- Carries torque along a robot's forearm, from a gear at the elbow to the reducer that rolls the wrist.
- Datum: the gear's rear face, along the common axis.
- Gear: splined bore from 17.5 to 34 mm, plain 45 mm bore to 52 mm, radial M6 set screw at 39 mm. A seal fills the bore before 17.5 mm.
- Ball bearing, 45 mm bore, from 52 to 68 mm.
- Seal lips for 45 mm at 70 to 78 mm and 694 to 703 mm.
- Reducer input: plain 45 mm bore from 709 mm, splined from 725 to 795 mm.
- Both splines: 45 mm major diameter, module 1, 43 teeth, 20 degree involute flanks.
- A separate 30 mm shaft turns inside, over the whole length.
- Peak torque 45 N m at up to 1,620 rpm; grease at both ends.
- Yearly need: 3,000.

Another shaft runs through the middle, so this one is a tube. The bearing and seals fix 45 mm outside, and a 35 mm bore leaves 2.5 mm all round the inner shaft.

I cut it 733 mm long from tempered, ground 42CrMo4 tube. The ground surface then serves the bearing and both seals as bought, and only the ends need work. A spline is hobbed on each: 16 mm long at the gear and 26 mm at the reducer.

Behind each spline a groove lets the hob run out. It is the weakest section, 40.4 mm over the 35 mm bore. At 45 N m it sees about 8 MPa, so the wall is set by the room and not by strength. Its corners have a 4 mm radius, which takes about 3 mm off the length of the teeth. The gear's set screw stands in the rear groove and holds the shaft lengthwise. Chamfers of 2 mm lead the ends into their hubs.

The model, in CadQuery:

```python
"""J4 drive shaft. z = 0 is its rear end, 18 mm from the gear's rear face, and z runs toward the wrist.
The places in DRIVE_SHAFTS count from a point 200 mm behind that face."""

from math import acos, cos, pi, radians, sin, tan
import cadquery as cq

PLAY = 0.04
DRIVE_SHAFTS = {"J4": (45, 35, 218, 951), "J5": (30, 22, 177, 1054), "J6": (20, 0, 108, 1082)}  # outside, bore, from, to
SPLINES = {15: (0.5, 6), 20: (0.8, 9), 30: (0.6, 8), 45: (1, 10)}
DRIVE_SPLINES, LEAD_IN = {"J4": (16, 26), "J5": (12, 30), "J6": (37, 24)}, 2  # lengths at the elbow and at the wrist
RELIEF_CORNER = 4  # the long shafts' reliefs are rounded


def spline_teeth(d):
    return round(d / SPLINES[d][0]) - 2


def spline_relief(d, length, end=0):
    """The groove behind a spline that starts at z = 0, or that runs up to a shaft's far end: diameter, start and width."""
    module, width = SPLINES[d]
    return d - 4.5 * module - 0.1, end - length - width if end else length, width


def bar(bore, d, length, lead_in):
    """A length of tube, chamfered at both ends."""
    return (
        cq.Workplane("XY")
        .circle(d / 2)
        .extrude(length)
        .faces("<Z or >Z")
        .edges()
        .chamfer(lead_in)
        .faces(">Z")
        .workplane()
        .hole(bore)
    )


def gap_angle(module, teeth, r, backlash):
    """Half the angle of a tooth gap of a 20 degree involute gear, at the radius r."""
    pitch = module * teeth / 2
    pressure = acos(min(pitch * cos(radians(20)) / r, 1))
    return (pi * module + backlash) / (4 * pitch) + tan(pressure) - pressure - tan(radians(20)) + radians(20)


def gap_flank(module, teeth, backlash):
    """Half a tooth gap: (radius, angle from the gap's middle), from the root to past the tip."""
    pitch = module * teeth / 2
    base, root, tip = pitch * cos(radians(20)), pitch - 1.25 * module, pitch + 1.1 * module
    start = max(base, root + 0.2 * module)
    return [(r, gap_angle(module, teeth, r, backlash)) for r in (root, start, (start + tip) / 2, tip)]


def spur_gaps(module, teeth, start, end, backlash):
    """The gaps of a spur gear that has a tooth on +x."""
    flank = gap_flank(module, teeth, backlash)
    left, right = ([(r * cos(a), way * r * sin(a)) for r, a in flank] for way in (1, -1))
    gap = (
        cq.Workplane("XY", origin=(0, 0, start))
        .moveTo(*left[0])
        .lineTo(*left[1])
        .threePointArc(left[2], left[3])
        .lineTo(*right[3])
        .threePointArc(right[2], right[1])
        .lineTo(*right[0])
        .close()
        .extrude(end + 0.5 - start)
        .val()
    )
    return cq.Workplane("XY").polarArray(0, 180 / teeth, 360, teeth).eachpoint(lambda place: gap.moved(place))


def shaft_spline(d, length, end=0, corner=RELIEF_CORNER):
    """The relief and the gaps of a spline that has a tooth on +x."""
    floor, z, width = spline_relief(d, length, end)
    start = end - length if end else 0
    relief = (
        cq.Workplane("XZ")
        .pushPoints([(floor / 2 + corner, z + width / 2)])
        .slot2D(width - 1 + 2 * corner, 2 * corner, 90)
        .revolve(360, (0, 0, 0), (0, 1, 0))
    )
    return relief, spur_gaps(SPLINES[d][0], spline_teeth(d), start, start + length, PLAY)


axis = "J4"

(d, bore, start, end), (rear, front) = DRIVE_SHAFTS[axis], DRIVE_SPLINES[axis]
result = bar(bore, d, end - start, LEAD_IN)
for tool in (*shaft_spline(d, rear), *shaft_spline(d, front, end - start)):
    result = result.cut(tool)
```
